Between the carriage of a marking machine and its striking cartridge sits a piece that holds the cartridge and feeds it air at up to 6 bar. The carriage's underside is the datum: it has a 20 mm bore, 3.5 mm deep, and M4 threads at x ±21.2, y ±12.25. The cartridge seals 48 mm below, with a 17.96 mm spigot 6 mm long, an 18 x 2 O-ring round it and a 30 mm flange. A collar and a lock ring with M36 x 1.5 threads draw it up; they meet 38 mm below the datum, and the ring is 9.5 mm high. A G1/8 hose fitting, 13 mm across flats, points to the front. The cartridge's exhaust, about 20 mm² in all, opens while the air is still on, and must then be able to empty the cylinder. Quantity: 300 a year.

Nearly every surface is round about one axis, so it is turned from 6061 bar, with the flange holes and air port milled after.

A 58 mm flange, 3 mm thick, takes the four screws, and a 19.96 mm pilot centres it in the carriage. Below is a 39 mm body, then the M36 x 1.5 thread behind a 3 mm relief. The end has a socket 6.2 mm deep, so the cartridge seats on its face and not on its spigot. The O-ring's groove is 1.6 mm deep, which squeezes the 2 mm cord by a fifth. At 6 bar the seal pushes on the collar with 250 N at most, little for this thread.

The port leads through a 1.6 mm jet into a 3.2 mm bore. The jet's 2 mm² is a tenth of the exhaust, so the cylinder can empty against the feed.

The part in CadQuery (millimetres):

```python
"""Neck."""

import math
import cadquery as cq

CLEAR = {3: 3.4, 4: 4.5, 5: 5.5, 6: 6.6, 8: 9.0}
DRILL_POINT = 140
LEAD_IN = 0.5


def corners(x, y):
    return [(i * x, j * y) for i in (-1, 1) for j in (-1, 1)]


FLANGE_D, FLANGE_T, NECK_D, NECK_L, NECK_END = 58, 3, 39, 28, 48
NECK_PILOT, NECK_SCREW_R, NECK_SCREW_ANGLE = (20, 3), 24.5, math.radians(30)
NECK_SCREWS = corners(NECK_SCREW_R * math.cos(NECK_SCREW_ANGLE), NECK_SCREW_R * math.sin(NECK_SCREW_ANGLE))
STYLUS_THREAD = 36
RELIEF = 3
RELIEF_D = (STYLUS_THREAD - 2.3, STYLUS_THREAD + 0.5)
PORT_Z, PORT_FACE, PORT_THREAD, PORT_CORE, PORT_SPOT = 14.5, 17.5, (9.7, 0.907, 8), 8.8, 16  # G1/8
AIR_BORE, AIR_DEEP, JET_D = 3.2, NECK_END - PORT_Z + 1, 1.6  # the jet meters the air, so that the exhaust can empty the cylinder
SPIGOT, GLAND = (18, 6), (23, 1.6)  # for an 18 x 2 O-ring
SOCKET_DEEP = SPIGOT[1] + 0.2


def turn(profile, plane="XZ", origin=(0, 0, 0)):
    """Revolves a list of (radius, height) about the workplane's y axis."""
    return cq.Workplane(plane, origin=origin).polyline(profile).close().revolve(360, (0, 0), (0, 1))


def point(d, to=0):
    """The length of the drill's point, from diameter d down to diameter to."""
    return (d - to) / 2 / math.tan(math.radians(DRILL_POINT / 2))


r, root, pilot = STYLUS_THREAD / 2, RELIEF_D[0] / 2, NECK_PILOT[0] / 2 - 0.02
neck = turn([
    (0, NECK_PILOT[1]), (pilot - LEAD_IN, NECK_PILOT[1]), (pilot, NECK_PILOT[1] - LEAD_IN), (pilot, 0),
    (FLANGE_D / 2, 0), (FLANGE_D / 2, -FLANGE_T),
    (NECK_D / 2 + 0.8, -FLANGE_T), (NECK_D / 2, -FLANGE_T - 3), (NECK_D / 2, -NECK_L),
    (root, -NECK_L), (root, -NECK_L - RELIEF), (r, -NECK_L - RELIEF),
    (r, 1.2 - NECK_END), (r - 1.2, -NECK_END), (0, -NECK_END),
])

# gland, socket and air bore, from the lower end
bore = turn([
    (0, 0), (GLAND[0] / 2, 0), (GLAND[0] / 2, GLAND[1]),
    (SPIGOT[0] / 2, GLAND[1]), (SPIGOT[0] / 2, SOCKET_DEEP),
    (AIR_BORE / 2, SOCKET_DEEP), (AIR_BORE / 2, AIR_DEEP), (0, AIR_DEEP + point(AIR_BORE)),
], origin=(0, 0, -NECK_END))

# spot face, thread, core and jet, from the front
port = turn([
    (0, -5), (PORT_SPOT / 2, -5), (PORT_SPOT / 2, 0),
    (PORT_THREAD[0] / 2, 0), (PORT_THREAD[0] / 2, PORT_THREAD[2]),
    (PORT_CORE / 2, PORT_THREAD[2]), (PORT_CORE / 2, PORT_THREAD[2] + 2),
    (JET_D / 2, PORT_THREAD[2] + 2 + point(PORT_CORE, JET_D)), (JET_D / 2, PORT_FACE), (0, PORT_FACE),
], "XY", (0, -PORT_FACE, -PORT_Z))

screws = cq.Workplane("XY").pushPoints(NECK_SCREWS).circle(CLEAR[4] / 2).extrude(-FLANGE_T)

result = neck.cut(bore).cut(port).cut(screws)
```
